- Front end of a servo motor: mounts it, closes it and fixes the rotor's position.
- Datum: the mounting face; distances run into the motor, in mm.
- Machine side: 80 square face, 70 H7 bore for a 3 deep pilot, four M6 on 90 at 45°.
- Motor body: 78 square, its corners relieved to 6 from the axes of the M6 screws, whose heads stand there; begins at 8, bored 72 for the first 8 of its length; four M3 threads at ±21 by ±34. These are screwed in before the motor is mounted.
- Bearing 6204 (20 × 47 × 14), from 2 to 16, put in from the rotor side. A ring with three M3 on 55.5, one at 90°, holds it.
- Shaft: 19 in front of the bearing.
- Windings start at 23.
- Torque reaction 7.2 N m peak. Splashes outside. 1,000 a year.

The pilot, the bearing and the body's spigot must share one axis, which makes this a turned piece. I take 6061 bar, finish it in two chuckings and mill the flange to 80 mm square with 6 mm corners.

The flange is only 8 mm thick, while the bearing is 14 mm wide. The bearing's seat therefore runs on through a 71.95 mm spigot into the motor, and is open towards the rotor. A 2.75 mm shoulder stops it in front, and three blind M3 threads in the spigot's end, which is 64 mm across, take the retaining ring.

The spigot also centres the body and carries an O-ring.

The two sets of screws run in opposite directions. The M3 heads are sunk 4 mm from the mounting face, so that they lie under it. The M6 heads are sunk 2.5 mm from the motor side. Two notches on the flange's motor side help to part it from the body.

The model, in build123d:

```python
"""Front shield. The mounting face lies at z = 155, and z points into the motor."""

import math
from build123d import *

SLIP = 0.05  # a spigot under its H7 bore, f7
EDGE = 0.3
LEAD = 0.6
GLAND_W = 2.65
GLAND_DEEP = 1.5
TAP_DRILL = {3: 2.5, 4: 3.3, 5: 4.2, 6: 5}
CLEAR = {3: 3.4, 4: 4.3, 5: 5.5, 6: 6.6}
POINT = 140  # carbide drill
FRONT_BEARING = (20, 47, 14)
FRAME = 80
MOTOR_FACE = 155
MOTOR_PILOT_D = 70
MOTOR_PILOT_H = 3
MOTOR_PCD = 90
SHAFT_D = 19
MOTOR_SCREW = (6, 14, 17)
BODY_FROM = 163
BODY_TO = 253
FLANGE_R = 6
MOTOR_SINK = (11, 2.5)
NOTCH_AT, NOTCH_W, NOTCH_DEEP, NOTCH_IN = 21, 7, 3, 2.5  # pry notches in the flange
STAY_X, STAY_Y, STAY_SCREW, STAY_SINK = 21, 34, (3, 9.5, 12), (6, 4)  # the screws into the body
STATOR_D = 72
FRONT_AT, SHIELD_SPIGOT, SHIELD_HUB_D, FRONT_GLAND, FRONT_LAND_D = 157, 7, 64, 165, 41.5
FRONT_END = FRONT_AT + FRONT_BEARING[2]
KEEPER_PCD = 55.5
KEEPER_SCREW = (3, 7.5, 10)
SHIELD_D = 2 * (math.sqrt(2) * (FRAME / 2 - FLANGE_R) + FLANGE_R)
FRONT_OUT = [(MOTOR_PILOT_D - SLIP, MOTOR_FACE - MOTOR_PILOT_H, LEAD), (MOTOR_PILOT_D - SLIP, MOTOR_FACE), (SHIELD_D + 1, MOTOR_FACE), (SHIELD_D + 1, BODY_FROM), (STATOR_D - SLIP, BODY_FROM),
             (STATOR_D - SLIP, BODY_FROM + SHIELD_SPIGOT, LEAD), (SHIELD_HUB_D, BODY_FROM + SHIELD_SPIGOT), (SHIELD_HUB_D, FRONT_END, EDGE)]
FRONT_IN = [(SHAFT_D + 2, MOTOR_FACE - MOTOR_PILOT_H, EDGE), (SHAFT_D + 2, FRONT_AT - 1), (FRONT_LAND_D, FRONT_AT - 1), (FRONT_LAND_D, FRONT_AT), (FRONT_BEARING[1], FRONT_AT), (FRONT_BEARING[1], FRONT_END, EDGE)]
FLIP = Rot(180, 0, 0)


def outline(outside, inside=None):
    """The closed half section (radius, z) of a turned piece, with its chamfers cut."""
    ring = outside + (inside or [(0, outside[0][1]), (0, outside[-1][1])])[::-1]
    points = []
    for before, here, after in zip(ring[-1:] + ring[:-1], ring, ring[1:] + ring[:1]):
        at = Vector(here[0] / 2, here[1])
        ends = [at + (Vector(p[0] / 2, p[1]) - at).normalized() * here[2] for p in (before, after)] if len(here) > 2 else [at]
        points += [(p.X, p.Y) for p in ends]
    return points


def section(outside, inside=None, grooves=(), inner_grooves=()):
    """The sketch that is revolved about z. A groove is (root diameter, from z, width)."""
    with BuildSketch(Plane.XZ) as half:
        Polygon(*outline(outside, inside), align=None)
        for root, z, width in grooves:
            with Locations((root / 2, z)):
                Rectangle(10, width, align=Align.MIN, mode=Mode.SUBTRACT)
        for root, z, width in inner_grooves:
            with Locations((0, z)):
                Rectangle(root / 2, width, align=Align.MIN, mode=Mode.SUBTRACT)
    return half.sketch


def gland(bore, z):
    """The groove for an O-ring that seals in this bore."""
    return bore - 2 * GLAND_DEEP, z, GLAND_W


def blind_hole(d, depth, thread=0, thread_depth=0):
    """A drilled hole down from z = 0, to the drill's tip, and its thread."""
    shoulder = d / 2 / math.tan(math.radians(POINT / 2)) - depth
    mouth = [(thread, -thread_depth), (thread, 0)] if thread else [(d, -EDGE), (d + 2 * EDGE, 0)]
    with BuildPart() as hole:
        with BuildSketch(Plane.XZ):
            Polygon((0, 0), (0, -depth), (d / 2, shoulder), *[(d / 2, -thread_depth)] * bool(thread), *[(w / 2, z) for w, z in mouth], align=None)
        revolve(axis=Axis.Z)
    return hole.part


def tapped_hole(screw):
    return blind_hole(TAP_DRILL[screw[0]], screw[2], screw[0], screw[1])


def polar(r, angle, z=0):
    return r * math.cos(math.radians(angle)), r * math.sin(math.radians(angle)), z


def circle_of(pcd, count, first=0):
    """The (x, y) of the holes on a pitch circle."""
    return [polar(pcd / 2, first + 360 * k / count)[:2] for k in range(count)]


def on_face(spots, z, down=False):
    """Places on the face at z; their own z points out of the face, which looks down or up."""
    return [Pos(x, y, z) * (FLIP if down else Rot()) for x, y in spots]


MOTOR_SPOTS = circle_of(MOTOR_PCD, 4, 45)
STAY_SPOTS = [(i * STAY_X, j * STAY_Y) for i, j in ((1, 1), (-1, 1), (-1, -1), (1, -1))]
KEEPER_SPOTS = circle_of(KEEPER_PCD, 3, 90)

with BuildPart() as shield:
    revolve(section(FRONT_OUT, FRONT_IN, [gland(STATOR_D, FRONT_GLAND)]), Axis.Z)
    with BuildSketch():
        RectangleRounded(FRAME, FRAME, FLANGE_R)
    extrude(amount=BODY_TO, mode=Mode.INTERSECT)
    with BuildSketch(Plane.XY.offset(BODY_FROM)):
        with Locations((FRAME / 2, NOTCH_AT), (-FRAME / 2, NOTCH_AT)):
            RectangleRounded(2 * NOTCH_IN, NOTCH_W, NOTCH_IN - 0.05)
    extrude(amount=-NOTCH_DEEP, mode=Mode.SUBTRACT)
    with Locations(*on_face(MOTOR_SPOTS, BODY_FROM)):
        CounterBoreHole(CLEAR[MOTOR_SCREW[0]] / 2, MOTOR_SINK[0] / 2, MOTOR_SINK[1], BODY_FROM - MOTOR_FACE)
    with Locations(*on_face(STAY_SPOTS, MOTOR_FACE, True)):
        CounterBoreHole(CLEAR[STAY_SCREW[0]] / 2, STAY_SINK[0] / 2, STAY_SINK[1], BODY_FROM - MOTOR_FACE)
    with Locations(*on_face(KEEPER_SPOTS, FRONT_END)):
        add(tapped_hole(KEEPER_SCREW), mode=Mode.SUBTRACT)

result = shield.part
```
